When a small balancing robot falls on its side, this part must meet the floor before the spinning flywheel does. One design has to fit both sides. Datum: the side plate's outer face, midway between two screw holes that lie 10.25 mm ahead and behind.

- Flywheel: 60 mm across, spinning about a fore-and-aft axis 30 mm below the datum and 19 mm inside it. Its rim stands 11 mm out of the plate, 20.7 to 24.8 mm behind the datum.
- The plate's lower edge is 69 mm below the datum and may touch the floor too.
- A deck overhangs 4.5 mm above.
- A screw head, 4.8 mm across and 2.1 mm high, sits 15.75 mm behind and 10.7 mm below.
- Room outward: 24 mm.
- Load: 170 N from a hard floor on the outer edge, pushing inward and about 22° upward, many times a week.
- Quantity: 600 a year.

Lay a straight line from the plate's lower edge past the flywheel: at 9 mm below the datum it passes about 19 mm out. A shorter guard would let the rim touch the floor. This one reaches 24 mm and keeps the rim about 2 mm clear.

It is an angle: a 3 mm back plate under two screws, and a 3.5 mm shelf at its foot, 28.4 mm long. The floor pushes mostly along the shelf. Only 170 × sin 22° = 64 N bends it, over 21 mm, which gives 64 × 21 / 58 = 23 MPa at the root. A 2.8 mm fillet eases that corner.

Resin printing needs no mould, and a broken guard comes off with two screws. The top stays 0.4 mm under the deck. Both lower back corners are relieved round the neighbouring screw head, so the same piece fits left and right.

CAD program (CadQuery, mm):

```python
"""Guard. Takes a fall before the flywheel does. Its origin is between its screws, on the plate."""

import cadquery as cq

TOP_Z = 93.5
PRINT_HOLE = 3
SCREW_HEAD_D = 4.8
PLAY = 0.4
LUG = 7
MOTOR_X = 13
MOTOR_Z = 59
BULKHEAD_LUG_L = 10
BULKHEAD_SCREWS = [(MOTOR_X + BULKHEAD_LUG_L - LUG / 2, MOTOR_Z + side * 19.3) for side in (-1, 1)]
DECK_SCREW_X, DECK_SCREW_PITCH, DECK_SCREW_Z = 14, 20.5, 89
GUARD_X, GUARD_L, GUARD_REACH, GUARD_T, GUARD_SHELF_T, GUARD_Z = DECK_SCREW_X - DECK_SCREW_PITCH / 2, 28.4, 24, 3, 3.5, 80


def shifted(points, x, z):
    return [(px - x, pz - z) for px, pz in points]


top, under = TOP_Z - DECK_SCREW_Z - PLAY, GUARD_Z - DECK_SCREW_Z
head_x, head_z = shifted(BULKHEAD_SCREWS, GUARD_X, DECK_SCREW_Z)[-1]

guard = (
    cq.Workplane("YZ")
    .polyline([(0, top), (-GUARD_T, top), (-GUARD_T, under + GUARD_SHELF_T), (-GUARD_REACH, under + GUARD_SHELF_T),
               (-GUARD_REACH, under), (0, under)])
    .close()
    .extrude(GUARD_L / 2, both=True)
    .edges(cq.selectors.NearestToPointSelector((0, -GUARD_T, under + GUARD_SHELF_T)))
    .fillet(2.8)
    .faces("<Y")
    .edges("|X")
    .fillet(0.8)
)

screw_holes = (
    cq.Workplane("XZ")
    .pushPoints([(-DECK_SCREW_PITCH / 2, 0), (DECK_SCREW_PITCH / 2, 0)])
    .circle(PRINT_HOLE / 2)
    .extrude(GUARD_T)
)
# Room for the head of the bulkhead's upper screw, at both ends, so that it fits either side
head_room = (
    cq.Workplane("XZ")
    .pushPoints([(-head_x, head_z), (head_x, head_z)])
    .circle(SCREW_HEAD_D / 2 + PLAY)
    .extrude(GUARD_T)
)

result = guard.cut(screw_holes).cut(head_room)
```
